Covers a circuit board on a welding carriage and holds its cables.
- Datum: front edge's middle, on the slide plate. Y rearward, Z up.
- M3 screws from below at X ±40, Y 4.5 and 141.5.
- A metal case, 88 mm wide and 44 high, stands against the front. From there a moving bar, 66 mm wide and 37 high, enters the front as far as Y 43.
- Board: 56 × 76 mm, centre (9, 96), 8 mm up; reached from above under a lid.
- Brass glands, which grip the cables' screens, on top: M16 at (22, 32), M8 at (−18, 22). Rear: M8 at X ±23, Z 44. Front: 7.5 mm grommet for a 4 mm wall, at Z 50.
- Cable saddle behind: two M4 screws from inside at X −15.5 and −7.5, Z 65; cables pull with 50 N.
- Left wall: switch cut-out 19.4 × 13 at (90, 46), in 2.5 mm at most; 7 mm button at (120, 36).
- An M4 earth screw inside.
- Arc-start interference, spatter. 120 a year.

The box must screen the board, hold gland threads and take the pull of the cables. Thin sheet would need loose nuts at each gland, so it is milled from a block of 6061, 88 × 146 × 72 mm.

It is hollowed from below to walls of 4 mm, which suit the grommet and give the M16 × 1.5 gland over two turns. The inner corners have a radius of 10 mm, for a stout cutter at 58 mm depth. The front has a mouth 70 mm wide and 40 high for the moving bar; the metal case before it covers the mouth.

Over the board the top stays 14 mm deep round a hatch of 72 × 76 mm. This frame holds the lid's threads, and its 10 mm rear wall takes the saddle's and the earth screw. The front part is 10 mm lower and carries the two top glands. At the switch the wall is thinned by 1.5 mm, to the 2.5 that its clips allow. Anodising is masked at the earth screw and the foot, for contact. Left under the lid, the glands and the metal case, it would insulate the lid, the cables' screens and the case from the box, which then would not screen the board. So the frame's top and a ring round each gland's thread, 26 mm across at the M16 and 13 mm at the M8, are masked too. The case joins the box through the slide plate: the case's designer is asked to mask its foot, 88 × 72 mm, and the plate's designer the 88 × 218 mm under case and box. The lid's designer is asked to mask its underside, 88 × 94 mm.

The part in build123d (millimetres):

```python
"""Junction box. The origin lies on the slide plate, 72 mm in front of the brief's datum: Y here is the brief's Y + 72."""

from math import radians, tan
from build123d import *

X, Y, Z = Vector(1, 0, 0), Vector(0, 1, 0), Vector(0, 0, 1)


def both(half, middle=0):
    return (middle - half, middle + half)


TORCH_THREAD = 7.94
PITCH = {2: 0.4, 3: 0.5, 4: 0.7, 5: 0.8, 6: 1.0, TORCH_THREAD: 1.058, 8: 1.25, 10: 1.5, 16: 1.5}
CLEAR = {2: 2.4, 3: 3.4, 4: 4.5, 5: 5.5, 6: 6.6}
BOX = (both(44), (72, 218), (0, 72))
BOX_WALL = 4
BOX_STEP_Y = 124
BOX_STEP_Z = 62
BOX_MOUTH, BOX_HATCH = (both(35), (0, 40)), (both(36), (132, 208))
BOX_SCREWS = [(x, y) for x in both(40) for y in (76.5, 213.5)]
LID_SCREWS = [(x, y) for x in both(40) for y in (128.5, 213.5)]
CONTROL_GLAND, AVC_GLAND = (22, 104), (-18, 94)
WEAVE_GROMMET, REAR_GLAND_X, REAR_GLAND_Z = (0, 50), 23, 44
ROCKER_AT, BUTTON_AT = (162, 46), (192, 36)
ROCKER_CUT, ROCKER_SUNK = (19.4, 13), 1.5  # it snaps into 2.5 of wall at most
EARTH_AT = (6, BOX_HATCH[1][1], 65)  # this spot, the box's foot, the frame's top and a ring round each gland's thread are masked from the anodising
SADDLE_Z = 62
SADDLE_BOLTS = [(-15.5, 3), (-7.5, 3)]
GROMMET_HOLE = 7.5


def mid(span):
    return (span[0] + span[1]) / 2


def size(span):
    return span[1] - span[0]


def across(way, at):
    """The sketch plane square to a main direction: (x, y) across Z, (x, z) across Y, (y, z) across X."""
    return Plane.XY.offset(at) if way == Z else Plane.XZ.offset(-at) if way == Y else Plane.YZ.offset(at)


def pad(x, y, z, r=0, way=Z, mode=Mode.ADD):
    """A block over three spans; its edges along way are rounded to r."""
    u, v, w = (x, y, z) if way == Z else (x, z, y) if way == Y else (y, z, x)
    with BuildSketch(across(way, w[0])) as outline, Locations((mid(u), mid(v))):
        RectangleRounded(size(u), size(v), r) if r else Rectangle(size(u), size(v))
    extrude(outline.sketch, size(w), dir=way, mode=mode)


def pocket(x, y, z, r=0, way=Z):
    pad(x, y, z, r, way, Mode.SUBTRACT)


def turned(profile, at=(0, 0, 0), way=Z, mode=Mode.ADD):
    """Revolves a list of (radius, height) about the line through at."""
    across_axis = Plane(at, z_dir=way).x_dir
    with BuildSketch(Plane(at, x_dir=across_axis, z_dir=across_axis.cross(way))) as half:
        with BuildLine():
            Polyline(*profile, close=True)
        make_face()
    revolve(half.sketch, Axis(at, way), mode=mode)


def holes(points, way, d, depth, lead=0, point=False):
    """Plain holes from points along way, with a lead-in chamfer and a drill's point if asked for."""
    mouth = [(d / 2 + lead, 0), (d / 2, lead)] if lead else [(d / 2, 0)]
    for at in points:
        turned([(0, 0), *mouth, (d / 2, depth), (0, depth + point * d / 2 * tan(radians(20)))], at, way, Mode.SUBTRACT)


def tapped(points, way, m, depth, blind=True, lead=0):
    """Threads at their major diameter; a blind one is drilled three pitches deeper."""
    holes(points, way, m, depth, lead)
    if blind:
        holes(points, way, m - PITCH[m], depth + 3 * PITCH[m], point=True)


x, y, z = BOX
with BuildPart() as p:
    pad(x, y, z, 3)
    pocket(x, (y[0], BOX_STEP_Y), (BOX_STEP_Z, z[1]))
    pocket(both(x[1] - BOX_WALL), (y[0] + BOX_WALL, y[1] - BOX_WALL), (0, BOX_STEP_Z - BOX_WALL), 10)
    pocket(*BOX_HATCH, z, 6.5)
    pocket(BOX_MOUTH[0], (y[0], y[0] + 20), BOX_MOUTH[1])
    tapped([(u, v, 0) for u, v in BOX_SCREWS], Z, 3, 7)
    tapped([(u, v, z[1]) for u, v in LID_SCREWS], -Z, 3, 6)
    tapped([(*CONTROL_GLAND, BOX_STEP_Z)], -Z, 16, BOX_WALL, blind=False)
    tapped([(*AVC_GLAND, BOX_STEP_Z)], -Z, 8, BOX_WALL, blind=False)
    tapped([(u, y[1], REAR_GLAND_Z) for u in both(REAR_GLAND_X)], -Y, 8, BOX_WALL, blind=False)
    holes([(WEAVE_GROMMET[0], y[0], WEAVE_GROMMET[1])], Y, GROMMET_HOLE, BOX_WALL)
    holes([(u, y[1], SADDLE_Z + w) for u, w in SADDLE_BOLTS], -Y, CLEAR[4], y[1] - BOX_HATCH[1][1])
    tapped([EARTH_AT], Y, 4, y[1] - EARTH_AT[1], blind=False)
    (v, w), (long, wide) = ROCKER_AT, ROCKER_CUT
    pocket((x[0], x[0] + ROCKER_SUNK), both(12, v), both(9, w), 3.2, X)
    pocket((x[0], x[0] + BOX_WALL), both(long / 2, v), both(wide / 2, w))
    holes([(x[0], a, b) for a in both(long / 2 - 1.1, v) for b in both(wide / 2 - 1.1, w)], X, 3.2, BOX_WALL)  # the corners run out under the rim
    holes([(x[0], *BUTTON_AT)], X, 7.2, BOX_WALL)

result = p.part
```
